This piece closes the back of a servo motor, holds its rear bearing and carries the brake. Datum is the housing's rear face; plus is rearward.

- Housing: 76.5 bore, eight M3 threads on 95.4, first at 22.5°. Four screws hold this piece; four come through from the rear cover.
- 6001 bearing, 28 x 8, from -20.5 to -12.5, preloaded from behind by a wave washer 0.7 high when fitted.
- Winding ends at -18. Five leads, up to 2.4 thick, come up 33 from the axle between 270° and 302°, and pass outside the brake.
- Brake: 62 diameter, seat at -10.5, three M3 on 55, first at 80°. It holds 3.6 N m; its 20 mm hub starts at -11.
- Rear cover: 85 bore, seats at +4; its skirt is 101.8 inside.

Both joints must be dust-tight. 2,000 a year.

The shaft's second bearing must line up with the first, so bearing seat and housing pilot are turned in one chucking, in 6061. The lead slot and holes follow on the mill, then black anodising.

The pilot is 76.43 mm and 16 mm long, with an O-ring groove. From it a 36 mm nose reaches inside the winding to surround the bearing. The seat runs on to -11.8, so that 0.7 mm remains for the wave washer, and a lip with a 22 mm hole backs the washer and lets the brake hub through.

The brake drops into a 62.1 mm recess, 1.5 mm deep, which centres it. Its screws get 5 mm of thread and see only 3.6 / 0.0275 / 3 = 44 N each. Round it a 70 mm well leaves a trough for the leads, which enter by a 6 mm wide curved slot.

The 101.2 mm flange is 4 mm thick. Behind it an 84.95 mm spigot with a second O-ring centres the cover.

The part in OpenSCAD (millimetres):

```openscad
// Bearing plate. The axle is the z axis, +z runs rearward, and the housing's rear face (the brief's datum) is at z = 57.

$fn = 96;
eps = 0.01;

function polar(r, angle) = [r * cos(angle), r * sin(angle)];

function bolt_circle(d, count, start = 0) =
    [for (k = [0 : count - 1]) polar(d / 2, start + k * 360 / count)];

PILOT_PLAY = 0.07;
LEAD_IN = 0.5;
GLAND_DEPTH = 1.15;
GLAND_W = 2;
HOUSING_END = 57;
STACK = 30;
STACK_Z = 3.5;
END_RING_W = 2.5;
REAR_BEARING = [12, 17.1, 28, 8];
REAR_BEARING_Z = STACK_Z + STACK + END_RING_W + 0.5;
WAVE_Z = REAR_BEARING_Z + REAR_BEARING[3];
WAVE_T = 0.7;
PLATE_PILOT_D = 76.5;
PLATE_D = 101.2;
PLATE_Z = 41;
PLATE_FACE = 61;
SPIGOT_D = 85;
SPIGOT_END = 66;
COVER_GLAND_Z = 63.3;
PLATE_GLAND_Z = 53.5;
LEAD_SLOT_R = 31.8;
LEAD_SLOT_W = 6;
LEAD_SLOT_ANGLES = [270, 302];
BRAKE_D = 62;
BRAKE_Z = 46.5;
BRAKE_SPOTS = bolt_circle(55, 3, 80);
WELL_FLOOR = BRAKE_Z + 1.5;
COVER_CIRCLE = 95.4;
COVER_SPOTS = bolt_circle(COVER_CIRCLE, 4, 22.5);
PLATE_SPOTS = bolt_circle(COVER_CIRCLE, 4, 67.5);
SCREW_HOLE_D = 3.4;
BRAKE_SCREW_D = 3;

// An O-ring groove about z in a spigot of diameter d, for a profile that runs along way.
function gland(d, z, way) =
    let (a = z - way * GLAND_W / 2, b = z + way * GLAND_W / 2, root = d - 2 * GLAND_DEPTH)
    [[d, a], [root, a], [root, b], [d, b]];

// Diameter, z and, where a corner is chamfered, the chamfer's size.
BEARING_PLATE = [
    [REAR_BEARING[2], REAR_BEARING_Z, LEAD_IN],
    [36, REAR_BEARING_Z, LEAD_IN],
    [36, PLATE_Z],
    [PLATE_PILOT_D - PILOT_PLAY, PLATE_Z, 0.8],
    each gland(PLATE_PILOT_D - PILOT_PLAY, PLATE_GLAND_Z, 1),
    [PLATE_PILOT_D - PILOT_PLAY, HOUSING_END],
    [PLATE_D, HOUSING_END],
    [PLATE_D, PLATE_FACE],
    [SPIGOT_D - 0.05, PLATE_FACE],
    each gland(SPIGOT_D - 0.05, COVER_GLAND_Z, 1),
    [SPIGOT_D - 0.05, SPIGOT_END, LEAD_IN],
    [79, SPIGOT_END, 0.3],
    [79, PLATE_FACE],
    [70, PLATE_FACE, 1],
    [70, WELL_FLOOR],
    [BRAKE_D + 0.1, WELL_FLOOR, LEAD_IN],
    [BRAKE_D + 0.1, BRAKE_Z],
    [22, BRAKE_Z],
    [22, WAVE_Z + WAVE_T],
    [REAR_BEARING[2], WAVE_Z + WAVE_T]
];

// The point at a distance from p towards q.
function towards(p, q, distance) = p + (q - p) * distance / norm(q - p);

// The (radius, z) corners of a profile, with its chamfers.
function corners(profile) =
    let (n = len(profile), plain = [for (p = profile) [p[0] / 2, p[1]]])
    [for (k = [0 : n - 1])
        each len(profile[k]) > 2
            ? [towards(plain[k], plain[(k + n - 1) % n], profile[k][2]),
               towards(plain[k], plain[(k + 1) % n], profile[k][2])]
            : [plain[k]]];

// Points along an arc, without its last one.
function arc(centre, r, from, to, steps = 48) =
    [for (k = [0 : steps - 1]) centre + polar(r, from + (to - from) * k / steps)];

// A round-ended slot of width w along an arc of radius r.
module slot_arc(r, angles, w) {
    a = angles[0];
    b = angles[1];
    polygon(concat(
        arc([0, 0], r + w / 2, a, b),
        arc(polar(r, b), w / 2, b, b + 180),
        arc([0, 0], r - w / 2, b, a),
        arc(polar(r, a), w / 2, a + 180, a + 360)
    ));
}

// Through holes of diameter d between two faces.
module holes(spots, d, z_from, z_to) {
    for (p = spots)
        translate([p[0], p[1], z_from - eps])
            cylinder(d = d, h = z_to - z_from + 2 * eps);
}

difference() {
    rotate_extrude($fn = 360)
        polygon(corners(BEARING_PLATE));

    // lead slot
    translate([0, 0, PLATE_Z - eps])
        linear_extrude(height = WELL_FLOOR - PLATE_Z + 2 * eps)
            slot_arc(LEAD_SLOT_R, LEAD_SLOT_ANGLES, LEAD_SLOT_W);

    // plate and cover screws
    holes(concat(COVER_SPOTS, PLATE_SPOTS), SCREW_HOLE_D, HOUSING_END, PLATE_FACE);

    // brake screws
    holes(BRAKE_SPOTS, BRAKE_SCREW_D, PLATE_Z, BRAKE_Z);
}
```
